When a flooded towed body is hoisted from the sea, its water must not run forward through the second cross frame, a 6.35 mm steel plate whose aft face is free. Measured from floor and centreline, the frame has an opening 800 mm wide from height 395 to a crown at 786, with a ring about 60 mm wide round it, and three 170 mm holes at height 262, 215 mm apart; close these, but leave an air way above about 700. Keep clear two 44 mm cable holes at ±345, height 340, the drain holes below height 145, two M6 holes at ±50, height 368, and four 18 mm cable glands that come through at height 425, up to 54 mm off centre; water may stand on the aft side only, and two are needed a year.

The water presses this part onto the frame, so a thin sheet is enough: 2.28 mm of 316, laser-cut and welded to the frame's aft face. Its top is at 720 mm, which leaves 66 mm for air under the middle of the crown. If water fills to that edge, the 325 mm above the frame's floor, taken as a cantilever, bear about 66 MPa, or about 80 MPa once the window has taken 140 mm out of their 800 mm root; 316 yields at about 205 MPa.

The outline is stepped. Below height 383 it is 624 mm wide, which covers the three round holes with a 12 mm lap (4.5 mm between the middle hole and the window above it) and passes inside the cable holes. Above that it widens to 824 mm and laps the large opening's sides by 12 mm. The lower edge, at 165 mm, leaves the drain holes open.

A 140 × 90 mm window clears the glands by 7 mm at each side and also clears the two M6 holes. Some water leaks through it, which is acceptable because the plate only has to slow the flow. All corners have a 12 mm radius.

The part in build123d (millimetres):

```python
"""Swash plate. Closes the second frame, so that the water cannot run forward as the body is hoisted; the junction box's glands pass through it. Drawn flat: x runs across from the centreline, y up from the floor, z forward to the frame."""

from build123d import *

Z = Vector(0, 0, 1)
WALL = 4
SHRINK_ROOM = 4
COVER_SCREW_Y = 492
FLUTE_R = 24
RING_W = 60
FLOOR_Z = 395
FRAME_INSET = WALL + SHRINK_ROOM
RING_SIDE_Y = COVER_SCREW_Y - FLUTE_R - FRAME_INSET
SWASH_T, SWASH_TOP, SWASH_LAP, SWASH_WINDOW = 2.28, 720, 12, (140, 90)
LIGHTENING_D, LIGHTENING_Z, LIGHTENING_Y = 170, 262, (-215, 0, 215)
JUNCTION_Z = 425
JUNCTION_SCREW_Z = 368


def plate(sketch, thickness):
    with BuildPart() as piece:
        extrude(sketch, thickness, dir=Z)
    return piece.part


low, waist = LIGHTENING_Z - LIGHTENING_D / 2 - SWASH_LAP, FLOOR_Z - SWASH_LAP
narrow, wide = LIGHTENING_Y[-1] + LIGHTENING_D / 2 + SWASH_LAP, RING_SIDE_Y - RING_W + SWASH_LAP
with BuildSketch() as outline:
    Polygon((0, low), (narrow, low), (narrow, waist), (wide, waist), (wide, SWASH_TOP), (0, SWASH_TOP), align=None)
    mirror(about=Plane.YZ)
    fillet(outline.vertices(), SWASH_LAP)
    with Locations((0, (JUNCTION_Z + JUNCTION_SCREW_Z) / 2)):
        RectangleRounded(*SWASH_WINDOW, SWASH_LAP, mode=Mode.SUBTRACT)

result = plate(outline.sketch, SWASH_T)
```
